We need the removable half of a reducer's carrier, 3,000 a year. Measure from its joint face toward the motor.

It seats on six 16 mm posts at 36 mm radius, at 54, 90 and 126° from the crank line and opposite. Four posts take M8 × 20 socket-head bolts, class 12.9, tightened to 37 N m. The two middle ones have 8 mm dowels standing 8 mm proud, one of them at 35 mm radius.

Outside, it carries a bearing ring, bore 94, from 0 to 9.5 mm, then a 0.5 mm shim. On the crank line, 27 mm either side, sit 32 mm bearing cups from 1.5 to 9.5 mm, each with a 0.5 mm shim and a 32 × 1.2 bore circlip. Gears 38 mm across turn on the same centres from 13.5 mm; a central 22 mm pinion may come down to 11.5 mm. Grease must pass through the middle.

It passes 417 N m to the posts, and tilting loads the outer bearing with 7.5 kN. Workshops must lift it off and then pull that ring.

The gears need a pocket of three overlapping circles and the grease a waisted window. Investment casting gives both in 42CrMo4 with little milling; the seats are then turned and bored, and ground with the plate pinned to the carrier's other half; the two stay a pair.

The plate is 14.5 mm thick. The pocket floor is at 13 mm, 0.5 mm under the gears, and a 23.5 mm recess goes 2 mm deeper for the pinion. Counterbores put the bolt heads 6.5 mm above the joint. Four M8 bolts clamped to 23 kN hold 4 × 23,000 × 0.15 × 0.036 = 497 N m by friction, against 417 N m; the dowels back them when tilting adds its 7.5 kN.

A 102 mm collar at 10 mm backs the shim and bearing ring. Two notches through it let claws get behind the shim and draw it off with the ring, without touching the seat. The dowel holes are 8.5 mm deep, so the plate seats on the posts and not on the dowels. An M6 thread behind each dowel takes a jacking screw that lifts the plate.

The part in OpenSCAD (millimetres):

```openscad
// Rear plate.
//
// z runs from the reducer's output face toward the motor: the joint face is at z = 46.5. The crank line is along x.

$fn = 192;
eps = 0.01;

EDGE = 0.3;  // broken edge
LEAD = 0.5;  // lead-in
RELIEF_W = 1.5;  // wheel run-out at a ground shoulder
RELIEF_DEPTH = 0.3;
DRILL_POINT = 140;
REAM_ROOM = 1;
STRIP_T = 0.5;  // washers and shims
BAND_Z = 28;  // a band inside the reducer's case; it ends 0.5 ahead of the joint face
BAND_W = 18;
BAND_BACK_Z = BAND_Z + BAND_W;
MAIN_BORE = 94;
MAIN_INNER_W = 10;
MAIN_GRIP = 0.02;  // the bearing ring's seat, m5
CRANKS = 2;
CRANK_R = 27;
DISC_GAP = 0.5;  // from the band to each carrier half and to its main bearing's inner ring
PLATE_Z = BAND_BACK_Z + DISC_GAP;
PLATE_SHOULDER_Z = BAND_BACK_Z + MAIN_INNER_W + STRIP_T;
PLATE_D = 102;  // the rear plate's collar
PLATE_BACK_Z = 61;
CLAW_NOTCH_D = 16;  // a puller's claws reach the rear inner ring through the collar
CLAW_NOTCH_R = 55.5;
POST_R = 36;
POST_SPREAD = 36;
DOWEL_ANGLES = [90, 270];
BOLT_ANGLES = [for (a = DOWEL_ANGLES, side = [-1, 1]) a + side * POST_SPREAD];
BOLT_M = 8;
BOLT_CLEAR_D = 9;
COUNTERBORE_D = 14;
BOLT_SEAT_Z = PLATE_BACK_Z - BOLT_M;
DOWEL_D = 8;
DOWEL_L = 18;
DOWEL_DEPTH = 10;
DOWEL_HOLE_D = 7.99;  // N7, tight on every dowel
DOWEL_DRILL = 7.8;
DOWEL_OFFSET = 1;  // one dowel stands further in, so that the halves fit only as they were ground together
JACK_M = 6;  // screws behind the dowels lift the plate off them
HOLLOW_D = 51;  // the grease room between posts and crank bosses
HOLLOW_FILLET = 5.5;
BOSS_D = 38;
POCKET_D = 40;  // round each planet
POCKET_Z = 59.5;
POCKET_FILLET = 2;
PINION_ROOM_D = 23.5;  // in the bosses, ahead of the pinion
PINION_ROOM_DEPTH = 2;
TAPER_OD = 32;
TAPER_W = 9.5;
CUP_GRIP = 0.02;
REAR_CUP_Z = BAND_BACK_Z + STRIP_T + TAPER_W;
BORE_RING_T = 1.2;  // DIN 472, 32 x 1.2
BORE_GROOVE_D = 33.7;
BORE_GROOVE_W = 1.3;
BORE_RING_Z = REAR_CUP_Z + STRIP_T;

function polar(r, angle) = [r * cos(angle), r * sin(angle)];

CRANK_SPOTS = [for (k = [0 : CRANKS - 1]) polar(CRANK_R, 360 * k / CRANKS)];
BOLT_SPOTS = [for (a = BOLT_ANGLES) polar(POST_R, a)];
DOWEL_SPOTS = [polar(POST_R, DOWEL_ANGLES[0]), polar(POST_R - DOWEL_OFFSET, DOWEL_ANGLES[1])];
NOTCH_SPOTS = [for (a = DOWEL_ANGLES) polar(CLAW_NOTCH_R, a)];

module at(spots) {
    for (p = spots) translate(p) children();
}

function point_depth(d) = d / 2 / tan(DRILL_POINT / 2);

// A countersunk hole from z = 0 upward, tapped or reamed to d, that ends in its drill's point.
module blind_hole(d, depth, drill, drilled, mouth) {
    rotate_extrude()
        polygon([
            [0, -eps], [mouth / 2 + eps, -eps], [d / 2, (mouth - d) / 2], [d / 2, depth],
            [drill / 2, depth], [drill / 2, drilled], [0, drilled + point_depth(drill)]
        ]);
}

module dowel_hole(depth) {
    blind_hole(DOWEL_HOLE_D, depth, DOWEL_DRILL, depth + REAM_ROOM, DOWEL_D + 2 * LEAD);
}

// The waisted grease room in the middle of each carrier half.
module hollow_outline() {
    offset(r = HOLLOW_FILLET) offset(delta = -HOLLOW_FILLET)
        difference() {
            circle(d = HOLLOW_D);
            at(CRANK_SPOTS) circle(d = BOSS_D);
        }
}

// Room for both planets and the pinion.
module pocket_outline() {
    offset(r = -POCKET_FILLET) offset(delta = POCKET_FILLET) {
        circle(d = HOLLOW_D);
        at(CRANK_SPOTS) circle(d = POCKET_D);
    }
}

SEAT_D = MAIN_BORE + MAIN_GRIP;
SEAT_RELIEF_D = MAIN_BORE - 2 * RELIEF_DEPTH;
CUP_SEAT_D = TAPER_OD - CUP_GRIP;
PLATE_SECTION = [
    [0, PLATE_Z],
    [SEAT_D / 2 - LEAD, PLATE_Z], [SEAT_D / 2, PLATE_Z + LEAD],
    [SEAT_D / 2, PLATE_SHOULDER_Z - RELIEF_W], [SEAT_RELIEF_D / 2, PLATE_SHOULDER_Z - RELIEF_W],
    [SEAT_RELIEF_D / 2, PLATE_SHOULDER_Z],
    [PLATE_D / 2 - EDGE, PLATE_SHOULDER_Z], [PLATE_D / 2, PLATE_SHOULDER_Z + EDGE],
    [PLATE_D / 2, PLATE_BACK_Z - LEAD], [PLATE_D / 2 - LEAD, PLATE_BACK_Z],
    [0, PLATE_BACK_Z]
];
BORE_GROOVE_Z = BORE_RING_Z + BORE_RING_T - BORE_GROOVE_W;
PLATE_DOWEL_DEPTH = DOWEL_L - DOWEL_DEPTH + LEAD;  // the plate seats on the posts, not on the dowels

// A bearing cup's bore, with its ring groove and both edges broken.
module cup_bore() {
    r = CUP_SEAT_D / 2;
    groove_r = BORE_GROOVE_D / 2;
    rotate_extrude()
        polygon([
            [0, PLATE_Z - eps], [r + EDGE + eps, PLATE_Z - eps], [r, PLATE_Z + EDGE],
            [r, BORE_GROOVE_Z], [groove_r, BORE_GROOVE_Z],
            [groove_r, BORE_GROOVE_Z + BORE_GROOVE_W], [r, BORE_GROOVE_Z + BORE_GROOVE_W],
            [r, POCKET_Z - EDGE], [r + EDGE + eps, POCKET_Z + eps], [0, POCKET_Z + eps]
        ]);
}

module plate() {
    difference() {
        rotate_extrude() polygon(PLATE_SECTION);

        translate([0, 0, POCKET_Z])
            linear_extrude(PLATE_BACK_Z - POCKET_Z + eps) pocket_outline();

        translate([0, 0, PLATE_Z - eps])
            linear_extrude(PLATE_BACK_Z - PLATE_Z + 2 * eps) {
                hollow_outline();
                at(DOWEL_SPOTS) circle(d = JACK_M);
                at(NOTCH_SPOTS) circle(d = CLAW_NOTCH_D);
            }

        at(CRANK_SPOTS) cup_bore();

        translate([0, 0, PLATE_Z])
            at(DOWEL_SPOTS) dowel_hole(PLATE_DOWEL_DEPTH);

        translate([0, 0, POCKET_Z - PINION_ROOM_DEPTH])
            cylinder(h = PINION_ROOM_DEPTH + eps, d = PINION_ROOM_D);

        at(BOLT_SPOTS) {
            translate([0, 0, PLATE_Z - eps])
                cylinder(h = PLATE_BACK_Z - PLATE_Z + 2 * eps, d = BOLT_CLEAR_D);
            translate([0, 0, BOLT_SEAT_Z])
                cylinder(h = PLATE_BACK_Z - BOLT_SEAT_Z + eps, d = COUNTERBORE_D);
        }
    }
}

plate();
```
